- Removable, rainproof lid over a robot's electronics; 50 needed yearly.
- Datum: x from the centre plane, y forward from mid-length, z from the ground. All supports end at z 335.
- Foam seals lie on the surrounding ledges: side lips at x 180 to 206 as far as y 255, then only the side walls' 3 mm top edges at x 180 to 183; the fixed deck behind y -235, with its 100 mm wide tongue up to y -24; the front cover ahead of y 335.
- An actuator rises through the tongue between y -151 and -51 and stays in place when the lid comes off. So does the rain hood on its tube, 58 mm wide, from y -165 to -40 and z 337 to 348; with the mast up it sits 0.5 mm further forward.
- M4 supports: x ±197, y 0, ±110, ±220; x ±42, y -243 and -56.
- M6 supports: (±147, 277) and (0, 309). Rubber buffers on the first two carry the folded mast with its 20 kg load, about 200 N each.
- The folded mast comes down to z 343.

Only 8 mm lies between the supports and the folded mast, so the lid is a flat sheet without a rim. I laser-cut it from 5052 and powder-coat it. At 1.2 mm it leaves 6.8 mm above it, enough for low screw heads, and one person lifts it easily.

Such thin sheet works because it carries no mast load: the buffers sit straight over their supports, and the 200 N goes through the sheet in compression. The supports also fix how far the foam is squeezed, however hard the screws are tightened. Along the sides they are 110 mm apart, to keep the sheet down on its seal. Elsewhere the brief's supports alone are too sparse: along the tongue they are 187 mm apart, and from those at y 277 the sheet reaches 66 mm forward to the middle of its foam. Soft EPDM foam 16 mm wide, squeezed from 3 to 2 mm, pushes with about 0.3 N/mm. That would bend the overhang up by about 3 mm, so some three quarters of the squeeze would be lost and rain could get in. The lid therefore has M4 holes also at (±42, -150) and (±120, -243), and M6 ones at (±105, 313) and (±147, 313). Along the tongue this leaves 94 mm between supports at most. From y 313 the overhang is 30 mm and bends up by 3 × (30/66)³ = 0.3 mm, which costs about a fifth of the squeeze. Midway between the bolts at x 0 and ±105 it costs more. The middle bolt stands at y 309, where the overhang is 34 mm and bends up by 0.4 mm, and between bolts 105 mm apart the front strip, 40 mm wide, bows up by another 0.3 × 105⁴ / (384 × 70000 × 5.76) = 0.2 mm. With 0.6 mm in all, over a third of the squeeze is lost. At the front corners the foam over the side walls lies 46 mm from the nearest bolt: there the same sum gives 1 mm, and only half the squeeze is left. I hose the first lid there, and midway between those front bolts, before the rest are cut.

The new holes need supports that end at z 335 like the others. I ask the rear deck's designer for four more M4 stand-offs, and the front cross bar's for four more M6 spacers, 5 mm high; the bar already has the threads. The five M6 bolts without a buffer pass through the sheet inside the foam, where rain could seep in under their heads. Each therefore gets a rubber-faced sealing washer: 2 mm of washer and 3.3 mm of head fit into the 6.8 mm below the mast.

The outline laps deck, tongue and front cover by 16 mm, which gives the foam its width. Round the tongue this leaves a notch 68 mm wide, open to the rear, so that the lid lifts straight up past the actuator. With a lap of 16 mm at the tongue's end too, the notch would end at y -40 and the lid would catch: with the mast up, the rain hood reaches y -39.5 and would overlap the notch's edge by 0.5 mm. The notch therefore ends at y -37, which leaves 2.5 mm of play and a lap of 13 mm there. I ask the designer of the deck's foam to end it at y -37 as well, and to cut 7.5 mm holes in it for the four new stand-offs. Eighteen holes take M4 and seven take M6.

The part in build123d (millimetres):

```python
"""Bay cover. Laps the rear deck, the tub's lips and the front cap on foam, which stand-offs let it squeeze by a third. It lifts off with the actuator pinned. Here z 0 is its underside, which lies 335 above the ground."""

from build123d import *

CUT = Mode.SUBTRACT
SIDES = (1, -1)  # right, left
CLEAR = {3: 3.4, 4: 4.5, 5: 5.5, 6: 6.6, 8: 9}  # ISO 273 medium
TUB_LIP_X = 206
DECK_EDGE_Y, DECK_SCREW_Y, LIP_SCREW_X, LIP_SCREW_YS = -235, 309, 197, (-220, -110, 0, 110, 220)
TONGUE_X, TONGUE_Y, LAP = 50, -24, 16
TONGUE_END_LAP = 13  # less than LAP: with the mast up the rain hood reaches y -39.5
TONGUE_SCREW_Y, EDGE_SCREW_X = -150, 120  # between the other screws, to hold the sheet down on its foam
LID_T = 1.2
LID_X = TUB_LIP_X - 1
FRONT_SEAM_Y = 335
REST_Y = 277  # the folded mast's buffers stand here
PEDESTAL_X = 126
PEDESTAL_SCREWS = (42, 36)


def both_sides(half):
    return half + [(-u, v) for u, v in reversed(half)]


def holes(points, d):
    with Locations(*points):
        Circle(d / 2, mode=CUT)


LIP_SCREWS = [(s * LIP_SCREW_X, y) for s in SIDES for y in LIP_SCREW_YS]
TONGUE_SCREWS = [(s * (TONGUE_X - LAP / 2), y) for s in SIDES for y in (DECK_EDGE_Y - LAP / 2, TONGUE_SCREW_Y, TONGUE_Y - 2 * LAP)]
EDGE_SCREWS = [(s * EDGE_SCREW_X, DECK_EDGE_Y - LAP / 2) for s in SIDES]


def deck_edge(inset, end_inset):
    """The rear deck's front edge and tongue, from right to left."""
    return both_sides([(LID_X, DECK_EDGE_Y - inset), (TONGUE_X - inset, DECK_EDGE_Y - inset), (TONGUE_X - inset, TONGUE_Y - end_inset)])


REST_ATS = [(s * (PEDESTAL_X + PEDESTAL_SCREWS[0] / 2), REST_Y) for s in SIDES]
FRONT_BOLTS = [(s * (PEDESTAL_X + k * PEDESTAL_SCREWS[0] / 2), REST_Y + PEDESTAL_SCREWS[1]) for s in SIDES for k in SIDES]  # hold the front edge down
LID_BOLTS = [*REST_ATS, *FRONT_BOLTS, (0, DECK_SCREW_Y)]

with BuildPart() as cover:
    with BuildSketch() as plan:
        Polygon(*deck_edge(LAP, TONGUE_END_LAP)[::-1], *both_sides([(LID_X, FRONT_SEAM_Y + LAP)]), align=None)
        fillet(plan.vertices(), 2)
        holes(LIP_SCREWS + TONGUE_SCREWS + EDGE_SCREWS, CLEAR[4])
        holes(LID_BOLTS, CLEAR[6])
    extrude(amount=LID_T)

result = cover.part
```
